This lever passes the throw of a spring-driven cam to the blades of a three-pole switch. Origin: cam axis; all places at OFF, angles anticlockwise from x.

- It turns on an 8 mm stud at the origin, 30 degrees anticlockwise to ON. Rubber buffers elsewhere end the throw within 4 degrees more; a fixed 8 mm stud at (0, 22) must back them up both ways.
- It rests on the studs' shoulders; the cam's underside is 3.5 mm above these.
- The cam drives it by an 8 mm pin with a 6.5 mm tail, at 38 mm radius and 105 degrees. At each opening the spring throws the cam 16 degrees before it meets this pin, and it strikes with up to 0.6 J.
- It moves an arm with a 14 mm steel sleeve from (-2, 68) to (-32, 68). The arm leans 16 degrees at each end, 20 with overrun. The blades enter their jaws after about 20 of the 30 degrees and need most force there.
- A 14 mm rod eye lies in the same layer at (-20.8, 21.6). It rides on the cam, which turns 74 degrees anticlockwise to ON and is never behind the lever.
- Stuck contacts: 14.8 N m. Indoors, greased. 1,500 a year.

The forces lie almost in one plane, so a flat plate will do: 2.5 mm S355, laser-cut and zinc plated. With stuck contacts the pin pushes with 14.8 / 0.038 = 390 N. On 6.5 x 2.5 mm of hole that is 24 MPa, so this load calls for no hardening. The cam's blow at each opening is far harder, and this sum leaves it out: an endurance run must show that the hole stays round and the pin tight.

The slot for the arm is slanted 46 degrees. The fork then has its greatest leverage on the arm at about 20 degrees of its travel, just where the blades enter the jaws. The slot is 16 mm wide, because a 14 mm sleeve that leans 20 degrees takes up 14 / cos 20 + 2.5 x tan 20 = 15.8 mm within the plate. A 6 mm web surrounds it.

A curved slot round the second stud leaves the 30 degrees free and ends 4 degrees beyond each side, so the stud stops the fork only if the buffers give too far.

The left edge is hollowed to pass the rod's eye. The pivot hole is 8.25 mm, for free turning on the 8 mm stud.

The part in CadQuery (millimetres):

```python
"""Fork. Under the cam, on the same studs. Its slot works the crossbar's arm, slanted for most leverage at the jaws"""

from math import cos, degrees, radians, sin, tan
import cadquery as cq

SHEET = 1.5
PLATE = 2.5
STUD_HOLE = 8.25
STUD_SLOT = 8.6
PIN_TAIL = 6.5
TAIL_PLAY = 0.15
STAND = 75
FLOOR = STAND + SHEET
BASE_H = 20
DECK = FLOOR + BASE_H
PIVOT_X = -84
PIVOT_H = 44
PIVOT_Z = DECK + PIVOT_H
BLADE_SWING = 32
OVERRUN = 4  # the buffers give so many degrees as they take up a throw
LEAN = BLADE_SWING / 2
ARM_Y = -14
AXIS_X, AXIS_Y = -67, -82
FORK_SWING = 30
CAM_Z = 195
STOP_R = 22
PICKUP_R, PICKUP_ANGLE, FORK_SLANT, FORK_SLOT, WEB = 38, 105, 46, (15, 16), 6
CRANK_COLLAR = 1
FORK_Z = CAM_Z - CRANK_COLLAR - PLATE
ROD_Z = FORK_Z + PLATE / 2


def polar(r, angle):
    return (r * cos(radians(angle)), r * sin(radians(angle)))


def arc_slot(r, start, sweep, width):
    inner, outer = r - width / 2, r + width / 2
    middle, end = start + sweep / 2, start + sweep
    return (
        cq.Workplane("XY")
        .moveTo(*polar(outer, start))
        .threePointArc(polar(outer, middle), polar(outer, end))
        .tangentArcPoint(polar(inner, end), relative=False)
        .threePointArc(polar(inner, middle), polar(inner, start))
        .tangentArcPoint(polar(outer, start), relative=False)
        .close()
        .extrude(PLATE)
    )


def free_travel(r, start, sweep):
    """A curved slot whose ends meet a stud, and whose sides stay clear of it."""
    end = degrees((STUD_SLOT - STUD_HOLE) / 2 / r)
    return arc_slot(r, start - end, 2 * end - sweep, STUD_SLOT)


arm = cq.Vector(PIVOT_X - AXIS_X + (ROD_Z - PIVOT_Z) * tan(radians(LEAN)), ARM_Y - AXIS_Y)
long, wide = FORK_SLOT

outline = (
    cq.Sketch()
    .polygon([
        (-10, -10), (10, -10), (24, 19), (12, 45), (12, arm.y), (-14, arm.y), (-18, 35), (-11, 27), (-10, -10),
    ])
    .vertices()
    .fillet(WEB)
)
jaws = cq.Workplane(cq.Plane(origin=arm, xDir=polar(1, FORK_SLANT))).center(long / 2 - 1, -0.5)

fork = (
    cq.Workplane("XY")
    .placeSketch(outline)
    .extrude(PLATE)
    .union(jaws.slot2D(long + wide + 2 * WEB, wide + 2 * WEB).extrude(PLATE))
    .cut(jaws.slot2D(long + wide, wide).extrude(PLATE))
    .cut(free_travel(STOP_R, 90 + OVERRUN, FORK_SWING + 2 * OVERRUN))
    .pushPoints([(0, 0)])
    .circle(STUD_HOLE / 2)
    .cutThruAll()
    .pushPoints([polar(PICKUP_R, PICKUP_ANGLE)])
    .circle((PIN_TAIL + TAIL_PLAY) / 2)
    .cutThruAll()
)

result = fork
```
